Each track sprocket slides onto a keyed shaft and is held there by a single self-locking M12 bolt in the shaft's end. We need the piece between bolt head and hub.

Take the hub's outer face as datum. It is 40 mm across with a 0.5 mm chamfer. The bore is 25 mm, and its keyway reaches 15.8 mm from the axis. The shaft ends 1 mm below that face. The bolt head measures 18 mm across flats.

The key carries the torque. Along the shaft the load is at most 1.7 kN, which is the whole side pull of the mower on a 30-degree slope. Mud and water reach the joint. Two per machine, 300 a year.

The bolt head is smaller than the hub's bore, so it would drop through without a disc that bridges the gap. I cut a plain ring from 4 mm S235 sheet by laser and zinc it.

The outside is 36 mm. That reaches past the keyway's 15.8 mm and stays on the flat of the hub's face. The hole is 13 mm, the usual clearance for M12. The shaft stops 1 mm short, so the ring presses on the hub and not on the shaft.

Side pull shears the ring round the head with 1,700 / (π × 18 × 4) = 7.5 MPa. A clamp of 10 kN gives 44 MPa. Bending is harder on it, for the head presses 3.5 mm inside the edge of the hub's bore. At 10 kN that is 10,000 × 3.5 / (2π) = 5,570 N·mm per radian, and 6 × 5,570 / (4² × 6.5 × ln(18 / 6.5)) = 315 MPa at the edge of the hole; the side pull alone gives 54 MPa. S235 yields at 235 MPa, so that edge gives a little at 10 kN. The whole section yields only at 2π × 235 × 4² / 4 × 11.5 / 3.5 = 19 kN, so the ring holds, but 10 kN is the most I allow. Full M12 preload would dish the ring, so the bolt gets a moderate torque and relies on its own locking.

CAD program (CadQuery, mm):

```python
"""Sprocket washer."""

import cadquery as cq

CLEAR = {3: 3.4, 4: 4.5, 5: 5.5, 6: 6.6, 8: 9, 10: 11, 12: 13, 16: 17, 20: 21}  # clearance holes
WASHER_T, WASHER_D = 4, 36


def make_sprocket_washer():
    return cq.Workplane("XY").circle(WASHER_D / 2).circle(CLEAR[12] / 2).extrude(WASHER_T)


result = make_sprocket_washer()
```
